Carton dust falls on top of our rodless cylinder, and this part keeps it out of the 5 mm slot that runs the barrel's whole 888 mm. It does not hold pressure.

It lies on the barrel's flat top. Under it, magnet strips sit in grooves whose outer edges are 7.5 mm from the slot's centre line; they must hold it down. The carriage lifts it by 9 mm over ramps of 13° with 80 mm bends, lets it through a gap 20.5 mm wide, and lays it down again, at up to 1 m/s.

On each head it is clamped over the first 10 mm beyond the barrel, between two M3 screws 23 mm apart. Yearly need: 800.

Magnets have to hold it and the carriage bends it at every pass, so it is hardened, magnetic chromium steel strip, cut to length with polished edges.

At 0.15 mm thick, the 80 mm bends cost 200,000 x 0.15 / 160 = 188 MPa. With no pressure to carry, nothing asks for more thickness.

The width is set from both sides. The magnet grooves span 15 mm and must be covered; the carriage's gap is 20.5 mm and the clamp screws leave 20 mm between them. I take 19.5 mm, which overlaps each groove by 2.25 mm and clears each screw by 0.25 mm. Bowed over the carriage it spans 908 mm, so 10 mm lies under each clamp. The ends stay plain.

The model, in CadQuery:

```python
"""Outer band, bowed over the carriage.

x runs along the barrel from its middle, and y = 0 is the slot's centre line.
Heights are measured from the bore's axis, so the barrel's flat top lies at z = 24.
"""

from math import radians, tan
import cadquery as cq

STROKE = 700
DEAD_LENGTH = 250
CARRIAGE_X = 17
HEAD_T = 31
BARREL_L = STROKE + DEAD_LENGTH - 2 * HEAD_T
BARREL_TOP = 24
BAND_R = 80  # stresses the band to 188 MPa
OUTER_W, OUTER_HALF = 19.5, BARREL_L / 2 + 10
OUTER_T, OUTER_LIFT, OUTER_TOE, OUTER_RAMP = 0.15, 9, 76, 13


def band_corners(half, z, rise, toe, ramp):
    """Corners of a band's underside: level at z, and bowed by rise between the two toes."""
    heel = toe - abs(rise) / tan(radians(ramp))
    return [(-half, z), (-toe, z), (-heel, z + rise), (heel, z + rise), (toe, z), (half, z)]


OUTER_PATH = band_corners(OUTER_HALF, BARREL_TOP, OUTER_LIFT, OUTER_TOE, OUTER_RAMP)


def shifted(path):
    """A band's corners with the bow where the carriage stands."""
    return [path[0], *[(x + CARRIAGE_X, z) for x, z in path[1:-1]], path[-1]]


path = shifted(OUTER_PATH)
thickness = OUTER_T

points = [cq.Vector(x, z + thickness / 2) for x, z in path]
setback = BAND_R * tan(radians(OUTER_RAMP / 2))  # from a corner to the ends of its bend

line = cq.Workplane("XZ").moveTo(points[0].x, points[0].y)
for before, corner, after in zip(points, points[1:], points[2:]):
    start = corner + (before - corner).normalized() * setback
    end = corner + (after - corner).normalized() * setback
    line = line.lineTo(start.x, start.y).tangentArcPoint((end.x, end.y), relative=False)
line = line.lineTo(points[-1].x, points[-1].y).wire()

result = (
    cq.Workplane("YZ", origin=(points[0].x, 0, points[0].y))
    .rect(OUTER_W, OUTER_T)
    .sweep(line)
)
```
